Two of these plates tie a brick gripper's frame together, one on each side of its centre, the second turned half round. That makes 200 a year.

Datum: gripper centre, x and y in mm, for the plate on +x. It fills the gap between two side beams, y = ±294.6. A centre plate 80 wide meets it at x = 125, and a tie tube starts at x = 312. Above, it hangs from two posts, 38 across, M16 in their ends, at (150, ±190). Below, it holds four guide bushes at x = 208, y = ±140 and ±243; each has a foot of 90 by 102 and M10 threads at ±30 in x and ±40 in y. Each bush pulls or pushes with 3.4 kN as the jaws grip. On top, one plate takes a regulator (two M6 at x = 208, y = −243 ± 36), the other a hose post (M8 at 145, 259).

A flat plate does all of this, so it is laser-cut from S355, drilled and tapped in a jig, and welded into the frame. S355 welds well and needs no heat treatment after. The welds do pull the plates a little out of flat, so the bushes are shimmed until their bars slide freely.

It runs from x = 125, where it butts against the centre plate, to 265, which is 12 past the bushes' feet. Its length is the full 589.2 between the beams, so that it can be welded to both. The outer bushes' feet end 0.6 from the beams, so a fillet all along the underside would hold them off their seats: there it may run only from x = 125 to 160. On top it runs the full 140, with legs of 3 at most, which pass the heads of the bushes' screws by 0.6.

The thickness is 19.05. A bush lies 53 along the plate from a post, and 58 to the side. It bends the section through the post's hole with 3,400 × 53 / (122 × 19.05² / 6) = 24 MPa, and twists it with 3,400 × 58 / (0.3 × 122 × 19.05²) = 15 MPa. That is little, but the four bushes have to stay in line, and the M6 and M8 threads get a full depth without nuts.

Both plates carry the regulator's and the hose post's threads. Three spare holes cost less than a second part number.

The model, in CadQuery:

```python
"""Cross plate."""

import cadquery as cq

CLEARANCE = {3: 3.4, 4: 4.5, 5: 5.5, 6: 6.6, 8: 9, 10: 11, 12: 13.5, 16: 17.5, 20: 22, 24: 25}


def both(value):
    return -value, value


POSTS = [(x, y) for x in both(150) for y in both(190)]
CROSS_PLATE = 19.05
CROSS_X = (125, 265)
BEAM = (50.8, 88.9)
BEAM_Y = 320
INNER_WIDTH = 2 * BEAM_Y - BEAM[0]
BAR_Y = {"front": 140, "rear": 243}
BUSH_X = 208
BUSHES = [(x, y * side) for y in BAR_Y.values() for side in both(1) for x in both(BUSH_X)]
BUSH_SCREWS = [(x, y) for x in both(30) for y in both(40)]  # housing SC40
CROSS_TIE = (145, 259)
REGULATOR_FOOT, REGULATOR_SCREWS = (BUSH_X, -BAR_Y["rear"]), [(0, y) for y in both(36)]

result = (
    cq.Workplane("XY", origin=(CROSS_X[0], -INNER_WIDTH / 2, 0))
    .box(CROSS_X[1] - CROSS_X[0], INNER_WIDTH, CROSS_PLATE, centered=False)
    .faces(">Z")
    .workplane(origin=(0, 0, 0))
    .pushPoints([p for p in POSTS if p[0] > 0])
    .hole(CLEARANCE[16])
    .pushPoints([(x + dx, y + dy) for x, y in BUSHES if x > 0 for dx, dy in BUSH_SCREWS])
    .hole(CLEARANCE[10])
    .pushPoints([(REGULATOR_FOOT[0] + dx, REGULATOR_FOOT[1] + dy) for dx, dy in REGULATOR_SCREWS])
    .hole(6)  # thread M6
    .pushPoints([CROSS_TIE])
    .hole(8)  # thread M8
)
```
